Design the piece that passes the blow of a robot's turning shoulder into two buffers when the base axis overruns.

- Datum: the axis of a fixed 8 mm pin, lying radially. The piece rocks on it up to 27° either way.
- Round the pin: a slot through the deck, 25.8 mm along the pin and 36 mm across it. The deck reaches 7 mm above and below the pin.
- Buffers: one on each side, their ends 12.7 mm apart, from 7 to 51 mm above the pin.
- Striker: a hardened steel dog, 25.4 mm wide along the pin. Its lower face passes 53 mm above the pin, and the shoulder's underside 70 mm above.
- Round about: the slot's middle lies 99.7 mm from the base axis. A ring of 119 mm inner radius turns with the shoulder, from 53 to 70 mm above the pin, and under the slot a motor's shaft ends 12.3 mm below the pin.
- Load, estimated: 25 kN from the dog and 17 kN on the pin, seldom.
- The dog must not ride over the piece at full rock.
- Dry, inside the base; 400 a year.

The buffers' push centres about 35 mm above the pin, and the dog's about 61 mm while the finger is upright. As it leans, the dog bears by its lower edge, 56 mm along the finger at 27°, so the finger bends over 26 mm at most. Flat bar of 25.4 × 12.7 mm fits the slot's length along the pin and fills the space between the buffers. Taking both pushes as point forces, which is the harsh case, gives 25,000 × 26 / 683 mm³ = 950 MPa. That calls for 42CrMo4 hardened to 40 HRC, which yields at about 1,100 MPa.

Since the bar's section is the finger's, the shop only saws it to length and drills one hole before hardening. Tumbling then takes off the burrs, and the finger is blackened.

It reaches 68 mm above the pin: 2 mm under the shoulder, with 15 mm of its face in the dog's way when upright and still about 10 mm at 27°. The hole is 8.1 mm, so the finger rocks freely; its pressure on the pin is 17,000 / (8 × 25.4) = 84 MPa. The tail runs 8 mm below the pin and closes the eye. At 27° the finger's top corner clears the ring by 0.8 mm, and its tail clears the motor's shaft by 2 mm.

The model, in CadQuery:

```python
"""Stop finger."""

import cadquery as cq

FINGER_WIDTH = 25.4
FINGER_THICKNESS = 12.7
FINGER_LENGTH = 68
FINGER_TAIL = 8
PIN_D = 8

finger = (
    cq.Workplane("XY")
    .workplane(offset=-FINGER_TAIL)
    .rect(FINGER_WIDTH, FINGER_THICKNESS)
    .extrude(FINGER_TAIL + FINGER_LENGTH)
    .faces(">X")
    .workplane(origin=(0, 0, 0))
    .hole(PIN_D + 0.1)
)

result = finger
```
